- Stops a pulled-out slide rail, and releases it by finger without tools. It must re-engage when the rail is pushed back in.
- Datum: pivot axis, x forward, y across. It turns on a 5.2 mm rivet shoulder, 1.7 mm long, under the rail's web; 5.5 mm is free below the web.
- The rail's side walls have their inner faces at y = ±8.25 where they are closest, 4 mm below the web. In the rounded corner 0.1 mm below the web they stand at ±8.75.
- Fully out, a fixed post has its rear face at x = 52.5, raked 4° back to x = 52.3 at its outer edge. It spans y = 5.3 to 8.0 and 0.3 to 5.5 mm below the web. On refitting, the post comes from behind the pivot along the same line.
- Pull at the post: 100 N.
- A spring of 1.7 mm wire pushes towards +y at x = 40; its end must stay captive.
- Fully out, everything forward of x = 71 is open to a finger. Release with 15 N at most.
- 100,000 a year; condensation possible.

A flat arm alone would meet the post on a thin edge, so I turn a cheek down from it, 4.6 mm deep over all. The cheek's square front end is the hook. It bears on about 7 mm², or 14 N/mm² at 100 N. Its face is raked 4°, but it bears about 7 mm to one side of the pivot, so a pull still draws it further in.

The cheek is 46.5 mm long and slopes inward towards the pivot at the same 4°. The returning post enters outside it and pushes it aside until the hook snaps over.

Release takes 2.95 mm at the hook, which is 3.2°. The tip reaches 85 mm, into the open, with a turned-down thumb piece. It meets the rail wall at 4.2°.

A 35 mm tail behind the pivot bears on the web and keeps the arm from tilting. The spring's end sits in a 2.1 mm wide window in a small turned-down keeper.

It is 1.5 mm DC01 from a progressive die, zinc-plated, with a 5.4 mm pivot hole.

The part in CadQuery (millimetres):

```python
"""Latch, drawn about its pivot axis; the underside of the rail's web is at z = 11.5, and down is -z."""

from math import radians, sin, tan
import cadquery as cq

SLIDE_T = 12.7
BALL_D = 5
RACE_R = BALL_D / 2 + 0.05  # the races are gauged, and the play is set by the grade of the balls
OUTER_H = 46.2
OUTER_T = 1
OUTER_BALL_Y = OUTER_H / 2 - OUTER_T - RACE_R
MIDDLE_L = 484
MIDDLE_T = 1
HEM_GAP = 0.45
INNER_BALL_Y = OUTER_BALL_Y - 2 * (RACE_R + MIDDLE_T) - HEM_GAP
CAGE_STOP_X = 116.5
INNER_L = 499
INNER_T = 1.2
INNER_STROKE = 252
INNER_Z = SLIDE_T - INNER_T
RIVET_X = 175
CAGE_BALLS = 18
CAGE_PITCH = 12.5
CAGE_L = CAGE_BALLS * CAGE_PITCH
STOP_X = CAGE_STOP_X + CAGE_L + INNER_STROKE / 2 + 0.5  # the latch meets it before the cage does
POST_X = STOP_X + 1
POST_Y = 5.3
BOW_RISE = 3.3
LATCH_T, LATCH_L, LATCH_HUB_R, LATCH_HOLE_D, LATCH_R = 1.5, 85, 4.6, 5.4, 0.8
LATCH_Z = INNER_Z - 0.1 - LATCH_T
CHEEK_L, HOOK_RAKE = 46.5, 4  # the ramp is a turned-down cheek; its square end is the hook, which a pull draws further in
HOOK_Y = INNER_BALL_Y - RACE_R - INNER_T  # the cheek rests on the back of the inner rail's race
ARM_Y, BACK_X, BACK_Y = 4.2, 9, -1
TIP_Y = -2.5
TAIL_L, TAIL_Y = 35, 1  # the tail bears on the web, and keeps the latch from tilting
TAB_H, TAB_R = 4.6, 0.8  # thumb, keeper and cheek are turned down alike
THUMB_L, THUMB_ROOT = 10, ARM_Y - LATCH_T - TAB_R
SEAT_X, SEAT_W, SEAT_Y = 40, 2.1, 2  # the spring's toe is shut in a window, which runs through the bend of a keeper
KEEPER_W, KEEPER_ROOT = 6.5, BACK_Y + LATCH_T + TAB_R
INNER_SHUT = MIDDLE_L + BOW_RISE + INNER_T - INNER_L
INNER_OPEN = INNER_SHUT + INNER_STROKE
HOOK_X = POST_X - INNER_OPEN - RIVET_X


def rake(y):
    """How far the faces of hook and post stand forward at y."""
    return (POST_Y - y) * tan(radians(HOOK_RAKE))


def turned_end(x, y, way, z, width, height, t, r):
    """A web's end from its root at (x, y), bent down to a height over all."""
    mid = sin(radians(45))
    axis_z, low = z - r, z + t - height
    return (
        cq.Workplane("XZ")
        .moveTo(0, z)
        .threePointArc((r * mid, axis_z + r * mid), (r, axis_z))
        .lineTo(r, low)
        .lineTo(r + t, low)
        .lineTo(r + t, axis_z)
        .threePointArc(((r + t) * mid, axis_z + (r + t) * mid), (0, z + t))
        .close()
        .extrude(width / 2, both=True)
        .rotate((0, 0, 0), (0, 0, 1), way)
        .translate((x, y, 0))
    )


def on_cheek(back, out):
    """A point of the latch's flat, so far behind the hook and so far out from the root of the cheek."""
    hook = cq.Location((HOOK_X + rake(HOOK_Y), HOOK_Y, 0), (0, 0, HOOK_RAKE))
    return (hook * cq.Location((-back, out - LATCH_T - TAB_R, 0))).toTuple()[0][:2]


def latch_corners():
    """The latch's flat (x, y, radius), up to the roots of its thumb, its keeper and its cheek."""
    hub, thumb = LATCH_HUB_R, LATCH_L - THUMB_L
    keeper = [(KEEPER_W / 2 + LATCH_T, BACK_Y, LATCH_R), (KEEPER_W / 2 + LATCH_T, SEAT_Y, 0.6), (KEEPER_W / 2, SEAT_Y, 0.6),
              (KEEPER_W / 2, KEEPER_ROOT, 0)]
    keeper = [(SEAT_X - x, y, r) for x, y, r in keeper] + [(SEAT_X + x, y, r) for x, y, r in reversed(keeper)]
    cheek = [(0, 0, 0), (CHEEK_L, 0, 0), (CHEEK_L, -LATCH_T / 2, 0.6), (CHEEK_L + LATCH_T, -LATCH_T / 2, 0.6),
             (CHEEK_L + LATCH_T, LATCH_T, LATCH_R)]
    cheek = [(*on_cheek(back, out), r) for back, out, r in cheek]
    return [(-TAIL_L, -hub, LATCH_R), (hub - 1, -hub, 2), (BACK_X, BACK_Y, 2), *keeper, (thumb, TIP_Y, 0), (LATCH_L, TIP_Y, LATCH_R),
            (LATCH_L, THUMB_ROOT, 0), (thumb, THUMB_ROOT, 0), (HOOK_X + rake(ARM_Y - 0.5), ARM_Y - 0.5, LATCH_R), *cheek,
            (0, hub, 3), (-TAIL_L, TAIL_Y, LATCH_R)]


corners = latch_corners()
latch = (
    cq.Workplane("XY", origin=(0, 0, LATCH_Z))
    .polyline([(x, y) for x, y, r in corners])
    .close()
    .moveTo(0, 0)
    .circle(LATCH_HOLE_D / 2)
    .extrude(LATCH_T)
)
for x, y, r in corners:
    if r:
        latch = latch.edges(cq.selectors.NearestToPointSelector((x, y, LATCH_Z + LATCH_T / 2))).fillet(r)

for x, y, way, width in ((LATCH_L - THUMB_L / 2, THUMB_ROOT, 90, THUMB_L), (SEAT_X, KEEPER_ROOT, -90, KEEPER_W),
                         (*on_cheek(CHEEK_L / 2, 0), 90 + HOOK_RAKE, CHEEK_L)):
    latch = latch.union(turned_end(x, y, way, LATCH_Z, width, TAB_H, LATCH_T, TAB_R))

window = (
    cq.Workplane("XY")
    .box(SEAT_W, SEAT_Y - BACK_Y, TAB_H, centered=(True, False, False))
    .translate((SEAT_X, BACK_Y, LATCH_Z - TAB_R))
)
result = latch.cut(window)
```
